A switch box of up to 50 kg, 428 mm wide and 600 mm deep, is slid into the bottom of a battery rack from the front, and something must carry it with its underside 197 mm above the steel floor. Measured from the rack's face, the front posts end 40 mm back and the rear posts begin 832 mm back; beneath the box, five cables up to 15 mm thick run from front to rear, entering through two openings 64 mm wide and 48 mm high, centred 120 mm above the floor and 170 mm to each side of the box's middle. The room is dry, the box is secured at its front, and we build 400 of these places a year.

The box needs a smooth surface to slide on and a free passage below it. A hat section gives both from one sheet: 2.5 mm S235, laser cut, folded four times, welded to the floor and painted.

Its top lies 197 mm above the floor. Over its legs it is 428 mm wide, as wide as the box, so the box's sides stand over the legs and the thin top carries little in bending. Each leg takes about 50 x 9.81 / 2 = 245 N.

The tunnel is 423 mm wide and 194.5 mm high inside. The cable openings end 202 mm from the middle and the legs begin at 211.5 mm, so the cables enter clear of the legs.

The feet, 30 mm wide, point outward, where a welding torch reaches them. The runner is 550 mm long. It starts 5 mm behind the front posts and ends 5 mm short of the box's rear.

The model, in OpenSCAD:

```openscad
// Box runner. A hat section on the floor: the box slides on its top, and the cables pass under it.
// The origin lies on the floor, midway across and along the runner, 320 behind the rack's face; FLOOR and BOX_Z are heights over the ground

$fn = 96;

FLOOR = 215;
RACK_TUBE = 40;
RAIL_T = 2.5;
RUNNER_FOOT = 30;
BOX_Z = 412;
BOX_W = 428;
BOX_D = 600;

half = BOX_W / 2;
top = BOX_Z - FLOOR;
margin = 10 * RAIL_T;

// Everything under the upper skin of the sheet, with the ground running on past the feet
module under_skin(t) {
    offset(r = -t) offset(delta = t)
        offset(r = 2 * t) offset(delta = -2 * t)
            union() {
                translate([-half, -margin])
                    square([2 * half, top + margin]);
                translate([-half - RUNNER_FOOT - margin, -margin])
                    square([2 * (half + RUNNER_FOOT + margin), margin + t]);
            }
}

// Section of sheet t thick, bent at each corner to an inside radius of t
module folded(t) {
    intersection() {
        difference() {
            under_skin(t);
            offset(r = -t) under_skin(t);
        }
        translate([-half - RUNNER_FOOT, -t])
            square([2 * (half + RUNNER_FOOT), top + 2 * t]);
    }
}

module runner() {
    rotate([90, 0, 0])
        linear_extrude(height = BOX_D - RACK_TUBE - 2 * 5, center = true)
            folded(RAIL_T);
}

runner();
```
